- A linear table's carriage lifts a steel sealing strip over itself as it moves. This part leads the strip out of the carriage at each end. Four per table, 3,200 a year.
- Datum: carriage end face, middle of the strip; heights from the table's underside.
- Strip: 16 mm wide, 0.1 mm thick, stainless. Its underside runs level at 42 and comes down to 37 outside; it may not be bent tighter than a 30 mm radius.
- Seat in the carriage: a slot with round ends, 26 mm wide, from 39 to 41.5 high, 4 mm deep, open above to the strip's tunnel, which is 18 mm wide and whose floor is at 41.5 and roof at 44.5.
- A cap covers the end face, except for an opening that narrows from 25 mm at the bottom to 20 mm at 41.5. The opening's middle lies 1 mm further from the table's middle than the strip's does.
- Sliding at 300 mm/s, dry, with some dust.

Steel slides on this part without oil, so it is acetal, moulded.

The crown is level at 42, half a millimetre above the tunnel's floor, which keeps the strip off that floor. It does not keep it off the roof. The strip is bent down at both ends and nothing holds it from above, so between the guides it bows up, by several millimetres if it could, and on a bare roof it rubs on the aluminium 2.4 mm above it. The guide can't hold it down, as the tunnel leaves only 1 mm beside the strip for the legs of a bridge. So the carriage's designer is asked for a self-adhesive slide tape of UHMW polyethylene along the middle of the roof, 0.25 mm thick, 8 mm wide and 129 mm long, stuck on before guides and strip go in. It passes between the screw holes that cross the tunnel, whose edges come to 4.5 mm from the middle on each side. Over the crown it leaves the strip 2.15 mm, so the guide needs no change for it. The carriage's model doesn't have this tape yet, and the roof needs it before tables are built. From 3 mm inside the end face the crown curves down at the strip's own 30 mm radius. There the strip's bending stress is 193,000 × 0.1 / 60 = 320 MPa. The nose is 15 mm wide, to pass the cap's opening, and reaches 3.5 mm out.

A tongue 25.7 mm wide and 2.2 mm thick fills the seat with 0.3 mm of play. It is wider than the cap's opening: at the tongue's height the cap laps over its outer end by up to 1 mm and over its inner end by up to 3 mm. So the cap holds the guide in and no screw or glue is needed. A worn guide pulls out once cap and strip are off. The mould parts through the middle of the tongue, away from the sliding face.

CAD program (FreeCAD, mm):

```python
"""Strip guide. The strip slides over its crown. Its origin lies on the strip's middle, in the plane of the carriage's end face and at the height of the table's underside; y points out of the carriage."""

import math
import FreeCAD as App
import Part
from FreeCAD import Vector

PAD_L = 129
PASSAGE_Z = 41.5
GUIDE_W, GUIDE_T, GUIDE_DEPTH, GUIDE_NOSE_W, GUIDE_NOSE_L, GUIDE_PLAY = 26, 2.5, 4, 15, 3.5, 0.3
STRIP_HIGH = 42
STRIP_R = 30
STRIP_CREST = PAD_L / 2 - 3

bottom, back, crest = PASSAGE_Z - GUIDE_T, GUIDE_PLAY - GUIDE_DEPTH, STRIP_CREST - PAD_L / 2
tip = STRIP_HIGH - STRIP_R + math.sqrt(STRIP_R**2 - (GUIDE_NOSE_L - crest) ** 2)

# Tongue with round ends
r = (GUIDE_T - GUIDE_PLAY) / 2
end = (GUIDE_W - GUIDE_PLAY) / 2
top = bottom + 2 * r
slot = Part.Wire([
    Part.LineSegment(Vector(r - end, 0, bottom), Vector(end - r, 0, bottom)).toShape(),
    Part.Arc(Vector(end - r, 0, bottom), Vector(end, 0, bottom + r), Vector(end - r, 0, top)).toShape(),
    Part.LineSegment(Vector(end - r, 0, top), Vector(r - end, 0, top)).toShape(),
    Part.Arc(Vector(r - end, 0, top), Vector(-end, 0, bottom + r), Vector(r - end, 0, bottom)).toShape(),
])
tongue = Part.Face(slot).extrude(Vector(0, back, 0))

# Nose with the crown
x = -GUIDE_NOSE_W / 2
half = math.asin((GUIDE_NOSE_L - crest) / STRIP_R) / 2
crown_start = Vector(x, crest, STRIP_HIGH)
crown_middle = Vector(x, crest + STRIP_R * math.sin(half), STRIP_HIGH - STRIP_R + STRIP_R * math.cos(half))
crown_end = Vector(x, GUIDE_NOSE_L, tip)
outline = Part.makePolygon([
    crown_start,
    Vector(x, back, STRIP_HIGH),
    Vector(x, back, bottom),
    Vector(x, GUIDE_NOSE_L, bottom),
    crown_end,
])
crown = Part.Arc(crown_end, crown_middle, crown_start).toShape()
nose = Part.Face(Part.Wire(outline.Edges + [crown])).extrude(Vector(GUIDE_NOSE_W, 0, 0))

guide = tongue.fuse(nose).removeSplitter()

result = guide
Part.show(result)
```
